- Long wall inside a heavy transporter's frame. It parts the dry drive bays from the wet space round the lifting legs, and stiffens the deck's edge.
- Datum: middle of its length; heights above the yard. It meets end plates at ±3,125, the frame's underside at 695 and the deck at 1,090.
- Six bays at ±525, ±1,575 and ±2,495, height 838. Units up to 3.2 kg fix at offsets (−219, −72), (−37, 72), (−6, −72), (66, 72), (96, −67), (224, 67). A circuit board fixes at 160 ±59, ±44.
- On the wet face, valves stand at −2,530, −1,636, −585, 465, 1,700 and 2,565, height 1,056. Their Ø10 stems pass through.
- Legs at ±525, ±1,575 and ±2,625 each need two Ø22 cables and several thinner ones, high in the wall. Small leads cross low down, midway between legs.
- Outdoors, 20 a year.

The wall must carry equipment on both faces and keep most spray off the drives. I cut it from 30 mm S355 plate, 6,250 x 395, and weld it into the frame.

The M6 threads are blind and 16 deep, so 14 of steel remains behind each. The board's M4 threads are 12 deep. Only the Ø16 stem holes and the cable ways go through, and each valve body covers its own stem hole.

The valve bodies are 48 square and end 10 under the deck, where the deck's fillet weld takes at least 12. Under a plain edge they wouldn't sit flat. The wall's upper edge on the wet face therefore has a bevel of 12 over a length of 80 at each valve, which is filled and ground flush in place of the fillet.

Each leg gets a 120 x 80 slot at height 986, offset 44 from its axis. It passes the two thick cables side by side with the thinner leads, and has round ends for an edge grommet. Five Ø80 holes at height 790 take the small leads.

A plate this long doesn't suit a machining table. The bays' threads are therefore drilled and tapped from a template that is moved from bay to bay. The valves don't keep step with the bays, so a small template centred in each stem hole places their threads, after welding. The wall is painted with the finished frame.

CAD program (CadQuery, mm):

```python
"""Inner wall, drawn lying flat: x runs from the middle of its length, y is the height above the yard, and z = 0 is the wet face. The legs' valves are screwed to that face, the drives and the circuit boards to the dry one."""

import cadquery as cq


def both(*values):
    """Each value, and its opposite."""
    return [sign * v for v in values for sign in (-1, 1)]


PITCH = 1050  # axle line to axle line
STATIONS = [(k - 2.5) * PITCH for k in range(6)]
BAYS = [k * PITCH for k in range(-2, 3)]  # midway between the axle lines
DECK_L = 6 * PITCH
DECK_TOP = 1120
DECK_T = 30
BELLY = 695  # underside of the frame, at mid stroke
UNDER_DECK = DECK_TOP - DECK_T
END_T = 25
WALL_T = 30
END_IN = DECK_L / 2 - END_T
DUCT_Z = 790
DUCT_HOLE = 80
BAY_HOLE, BAY_SLOT = (44, 986), (120, 80)  # for the cables from the drive bay to the leg
DOORS = sorted(both(PITCH / 2, 1.5 * PITCH, 2495))
GROUP_VALVES, VALVE_Z = [(-2530, 1), (-1636, 1), (1700, -1)], 1056  # three of the valves, and the height of all six; the second number of each pair isn't used here
OUTER_VALVES = [(x, VALVE_Z) for x, _ in GROUP_VALVES]
BAY_VALVES = [(station - 60, VALVE_Z) for station in STATIONS if all(abs(x - station) > PITCH / 2 for x, _ in OUTER_VALVES)]
LEG_VALVES = sorted(OUTER_VALVES + BAY_VALVES)
VALVE_SCREWS = [(-17, 17), (17, -17)]
STEM_HOLE = 16
EDGE_BEVEL, EDGE_BEVEL_L = 12, 80  # over each valve the weld to the deck fills this, and is ground flush, so that the valve sits flat
BAY_Z = 838
WHEEL_DRIVE_X, WHEEL_DRIVE = -128, (200, 160, 90)
STEER_DRIVE_X, STEER_DRIVE = 30, (90, 160, 70)
NODE_X = 160
NODE = (130, 100)
NODE_HOLES = [(x, y) for x in both(NODE[0] / 2 - 6) for y in both(NODE[1] / 2 - 6)]
NODE_COVER = (146, 150, 60)


def shifted(points, x=0, y=0):
    return [(a + x, b + y) for a, b in points]


def spread(points, centres):
    """The same pattern about each centre."""
    return [p for centre in centres for p in shifted(points, *centre)]


def unit_screws(size):
    """The two fixing holes in a unit's flange."""
    return [(s * (size[0] / 2 - 9), s * (size[1] / 2 - 8)) for s in (-1, 1)]


BAY_CENTRES = [(x, BAY_Z) for x in DOORS]
BAY_SCREWS = [p for size, x in ((WHEEL_DRIVE, WHEEL_DRIVE_X), (STEER_DRIVE, STEER_DRIVE_X), (NODE_COVER, NODE_X)) for p in shifted(unit_screws(size), x)]
DRIVE_TAPS = spread(BAY_SCREWS, BAY_CENTRES)
NODE_TAPS = spread(shifted(NODE_HOLES, NODE_X), BAY_CENTRES)
VALVE_TAPS = spread(VALVE_SCREWS, LEG_VALVES)

wall = (
    cq.Workplane("XY")
    .moveTo(0, (BELLY + UNDER_DECK) / 2)
    .rect(2 * END_IN, UNDER_DECK - BELLY)
    .pushPoints([(x + BAY_HOLE[0], BAY_HOLE[1]) for x in STATIONS])
    .slot2D(*BAY_SLOT)
    .pushPoints([(x, DUCT_Z) for x in BAYS])
    .circle(DUCT_HOLE / 2)
    .extrude(WALL_T)
)

dry_face = cq.Workplane("XY", origin=(0, 0, WALL_T))
wall = wall.copyWorkplane(dry_face).pushPoints(DRIVE_TAPS).hole(6, 16)
wall = wall.copyWorkplane(dry_face).pushPoints(NODE_TAPS).hole(4, 12)
wall = wall.copyWorkplane(dry_face).pushPoints(LEG_VALVES).hole(STEM_HOLE)

wet_face = cq.Workplane("XY")
wall = wall.copyWorkplane(wet_face).pushPoints(VALVE_TAPS).circle(6 / 2).cutBlind(16)

for x, _ in LEG_VALVES:
    bevel = (
        cq.Workplane("YZ", origin=(x, 0, 0))
        .polyline([(UNDER_DECK - EDGE_BEVEL, 0), (UNDER_DECK, 0), (UNDER_DECK, EDGE_BEVEL)])
        .close()
        .extrude(EDGE_BEVEL_L / 2, both=True)
    )
    wall = wall.cut(bevel)

result = wall
```
